Fixed frame of a clip that holds a relay on a DIN rail, over a sprung catch. Datum: clip centre, x across the rail, y along it, rail front at z=5.4 mm.

1. Rail: 34.7–35.3 over 1 mm lips. Grip the +x lip; locate the other, which the catch grips.
2. Relay: flat seat at z=14.4, at most 44.5 wide; M4 threads at x=±23.8, y=0 and ±17; 1.2 N·m; 5 W to conduct.
3. Catch: 1.2 thick, top z=12.7, slotted at least 6.2 wide at the y=0 threads, travels 3 toward −x. Guide its edges, y=±7.5 at −x, ±9 at +x. Stop its shoulders at x=−31.75.
4. Support it through its slot, y=±4.1, x=−11.3 to −2.
5. It enters from below, shifted 10 toward −x. There the slot opens to ±5.8 and the edges narrow to ±6 and ±7.2.
6. Spring: 6 outside, 4.2 inside, fixed end x=−8.5, z=8.5, 30 N.
7. Pull: 59 N at either lip. A screwdriver presses the catch's tail down at x=−33 with 50 N; catch it at the −x end.
8. 200,000 yearly, dry cabinets.

Threads, guides and a heat path in one piece, 200,000 times a year, point to a progressive die. I use 1.5 mm DC01, nickel plated.

The side flanges have a 35.6 mm recess, 0.3 mm more than the widest rail. Their +x hooks taper from 1.8 to 0.9 mm, so a 1 mm lip wedges tight. The −x shoulders are square and leave the grip to the catch.

A T-shaped post bent from the deck passes through the catch's slot. Its head, ±5.55, overlaps the slot's edges by 1.45 mm a side, yet passes the ±5.8 opening at entry. The post also seats the spring, with a tongue 3.2 mm wide inside the coils. The spring's 30 N alone puts 30 x 5.15 / 2.85 = 54 MPa in its 7.6 mm neck.

Notched end lips guide the catch's edges, and the −x pair stop its shoulders.

Extruded collars lengthen each thread to 2.5 mm. The corner collars reach y=19.75, where the flange bends begin, so the bends stop at x=±15.4.

CAD program (build123d, mm):

```python
"""Body."""

from build123d import *

BEND_RATIO = 0.5
CORNER, NOTCH_CORNER, SMALL_CORNER, RAIL_CORNER = 0.75, 0.5, 0.3, 0.2
SIDE_PLAY, TOP_PLAY, LEDGE_PLAY = 0.25, 0.2, 0.1  # round the slider
TAIL_PLAY = 0.25  # over the left ledges, which catch the tail under a screwdriver and leave the jaws' load to the post
BODY_T = 1.5
LENGTH, WIDTH, STAND_OFF = 63.5, 44, 9
LIP_DEPTH = 6
END_NOTCH_X = 28.9  # reaches past the bends of the lips as their relief
FLANGE_X, RELIEF_X, RELIEF_Y = 15.4, 18.1, 19
EAR_X, EAR_H, EAR_R = 23.4, 8.5, 4.2
WINDOW_LEFT, WINDOW_RIGHT, WINDOW_Y = -11.3, 3.2, 8
POST_FACE, POST_Y = -8.5, 3.8
THREAD = 4
RELAY_PITCH = 47.6
HOLE_ROWS = 17
COLLAR_H = 1  # extruded and roll-tapped
RECESS = 35.6
FLOOR = 5.4  # lies on the rail's lips; the jaws end at z = 0
HOOK_DEPTH, HOOK_REACH = 4, 2.3
HOOK_MOUTH, HOOK_THROAT, HOOK_WEDGE = 1.8, 0.9, 1.7  # the wedge closes on the lip and draws it to the floor
SLIDER_T = 1.2
SLIDER_Y, NECK_Y = 9, 7.5
TAB_NECK_Y = 7.2
ENTRY_Y = 5.8
CHEEK_RELIEF_Y = 6
SPRING_D = 6
SPRING_DEPTH = 5.9
TONGUE_Y, TONGUE_L = 1.6, 2.5  # a tongue in each end of the spring
HEIGHT, EAR_Z = FLOOR + STAND_OFF, FLOOR - HOOK_DEPTH
EAR_TOP, SPRING_Z = EAR_Z + EAR_H, HEIGHT - SPRING_DEPTH
BODY_BEND = BODY_T * (1 + BEND_RATIO)
DECK_X, DECK_Y, DECK_Z = LENGTH / 2 - BODY_BEND, WIDTH / 2 - BODY_BEND, HEIGHT - BODY_T
SLIDER_TOP = DECK_Z - TOP_PLAY
SLIDER_Z = SLIDER_TOP - SLIDER_T
BODY_WALL = HEIGHT - BODY_BEND
LEDGE_Z = SLIDER_Z - LEDGE_PLAY
LIP_Z = HEIGHT - LIP_DEPTH
SEAT_Z = SPRING_Z - SPRING_D / 2
LEFT_GAP, RIGHT_GAP = NECK_Y + SIDE_PLAY, SLIDER_Y + SIDE_PLAY
LEFT_LEDGE, RIGHT_LEDGE, HEAD_Y = CHEEK_RELIEF_Y + SIDE_PLAY, TAB_NECK_Y + SIDE_PLAY, ENTRY_Y - SIDE_PLAY
POST_ROOT = POST_FACE - BODY_BEND
SEAT_X = RECESS / 2
SCREW_X = (-RELAY_PITCH / 2, RELAY_PITCH / 2)
HOLES = [(x, y) for x in SCREW_X for y in (-HOLE_ROWS, 0, HOLE_ROWS)]


def mirror_x(corners):
    return [(-x, y, r) for x, y, r in reversed(corners)]


def mirror_y(corners):
    return [(x, -y, r) for x, y, r in reversed(corners)]


def end_lip(gap, ledge, z):
    return [(gap, BODY_WALL, 0), (gap, z, SMALL_CORNER), (ledge, z, SMALL_CORNER), (ledge, LIP_Z, CORNER),
            (WIDTH / 2, LIP_Z, 0), (WIDTH / 2, BODY_WALL, 0)]


def tongue_root(thickness):
    """The height at which a tongue starts to bend out of its wall."""
    return SPRING_Z + thickness / 2 + BEND_RATIO * thickness


def forked(side, z):
    """A wall between two such sides, open up to z for its tongue."""
    half = [(TONGUE_Y, z, 0), (TONGUE_Y, SEAT_Z, SMALL_CORNER)] + side
    return mirror_x(half) + half


LEFT_NOTCH = [(-END_NOTCH_X, LEFT_GAP, NOTCH_CORNER), (-DECK_X, LEFT_GAP, 0)]
RIGHT_NOTCH = [(DECK_X, RIGHT_GAP, 0), (END_NOTCH_X, RIGHT_GAP, NOTCH_CORNER)]
RELIEF = [(FLANGE_X, DECK_Y, 0), (FLANGE_X, RELIEF_Y, NOTCH_CORNER), (RELIEF_X, RELIEF_Y, NOTCH_CORNER),
          (RELIEF_X, WIDTH / 2, CORNER)]
WINDOW = [(POST_ROOT, POST_Y, 0), (WINDOW_LEFT, POST_Y, NOTCH_CORNER), (WINDOW_LEFT, WINDOW_Y, CORNER), (WINDOW_RIGHT, WINDOW_Y, CORNER)]
EAR = [(EAR_X, EAR_Z, EAR_R), (EAR_X, EAR_TOP, EAR_R), (FLANGE_X, EAR_TOP, CORNER), (FLANGE_X, BODY_WALL, 0)]
RAIL_SEAT = [(-SEAT_X, EAR_Z, CORNER), (-SEAT_X, FLOOR, RAIL_CORNER), (SEAT_X, FLOOR, RAIL_CORNER),
             (SEAT_X, FLOOR - HOOK_THROAT, RAIL_CORNER), (SEAT_X - HOOK_WEDGE, FLOOR - HOOK_MOUTH, CORNER),
             (SEAT_X - HOOK_REACH, FLOOR - HOOK_MOUTH, SMALL_CORNER), (SEAT_X - HOOK_REACH, EAR_Z, CORNER)]
SIDE_FLANGE = mirror_x(EAR) + RAIL_SEAT + EAR
LEFT_LIP, RIGHT_LIP = end_lip(LEFT_GAP, LEFT_LEDGE, SLIDER_Z - TAIL_PLAY), end_lip(RIGHT_GAP, RIGHT_LEDGE, LEDGE_Z)
POST_SIDE = [(HEAD_Y, SEAT_Z, CORNER), (HEAD_Y, LEDGE_Z, SMALL_CORNER), (POST_Y, LEDGE_Z, SMALL_CORNER), (POST_Y, BODY_WALL, 0)]


def outline(corners):
    """A polygon with its corners rounded."""
    with BuildSketch() as shape:
        with BuildLine():
            Polyline([(x, y) for x, y, _ in corners], close=True)
        make_face()
        for x, y, radius in corners:
            if radius:
                fillet(shape.vertices().sort_by_distance((x, y, 0))[0], radius)
    return shape.sketch


def flange(corners, thickness):
    """A square bend that leaves the sheet at y = 0 toward +y, and the wall under it."""
    (start, z, _), (end, _, _) = corners[0], corners[-1]
    radius = BEND_RATIO * thickness
    with BuildPart() as wall:
        with BuildSketch(Plane.XZ.offset(-radius)):
            add(outline(corners))
        extrude(amount=thickness, dir=(0, 1, 0))
        with BuildSketch(Plane.XY.offset(z)), Locations((start, radius)):
            Rectangle(end - start, thickness, align=Align.MIN)
        revolve(axis=Axis((0, 0, z), (1, 0, 0)), revolution_arc=90)
    return wall.part


def spring_seat(side, thickness):
    """A flange with a tongue lanced from it and bent toward +y, on the spring's axis."""
    radius, root = BEND_RATIO * thickness, tongue_root(thickness)
    edge = [(TONGUE_Y, -TONGUE_L, 0), (TONGUE_Y, -radius, 0)]
    with BuildPart() as seat:
        add(flange(forked(side, root), thickness))
        with Locations(Location((0, radius + thickness, root), (90, 0, 180))):
            add(flange(mirror_x(edge) + edge, thickness))
    return seat.part


edge = LEFT_NOTCH + [(-DECK_X, WIDTH / 2, 0)] + mirror_x(RELIEF) + RELIEF + [(DECK_X, WIDTH / 2, 0)] + RIGHT_NOTCH
with BuildPart() as body:
    with BuildSketch(Plane.XY.offset(DECK_Z)):
        add(outline(edge + mirror_y(edge)))
        add(outline(WINDOW + mirror_y(WINDOW)), mode=Mode.SUBTRACT)
    extrude(amount=BODY_T)
    with Locations((0, DECK_Y)):
        side = add(flange(SIDE_FLANGE, BODY_T))
    mirror(side, Plane.XZ)
    for lip, place in (LEFT_LIP, Location((-DECK_X, 0, 0), 90)), (RIGHT_LIP, Location((DECK_X, 0, 0), -90)):
        with Locations(place):
            add([flange(lip, BODY_T), flange(mirror_x(lip), BODY_T)])
    with Locations(Location((POST_ROOT, 0, 0), -90)):
        add(spring_seat(POST_SIDE, BODY_T))
    with BuildSketch(Plane.XY.offset(DECK_Z)), Locations(HOLES):
        Circle((THREAD + BODY_T) / 2)
    extrude(amount=-COLLAR_H)
    with Locations((0, 0, HEIGHT)), Locations(HOLES):
        Hole(THREAD / 2, BODY_T + COLLAR_H)

result = body.part
```
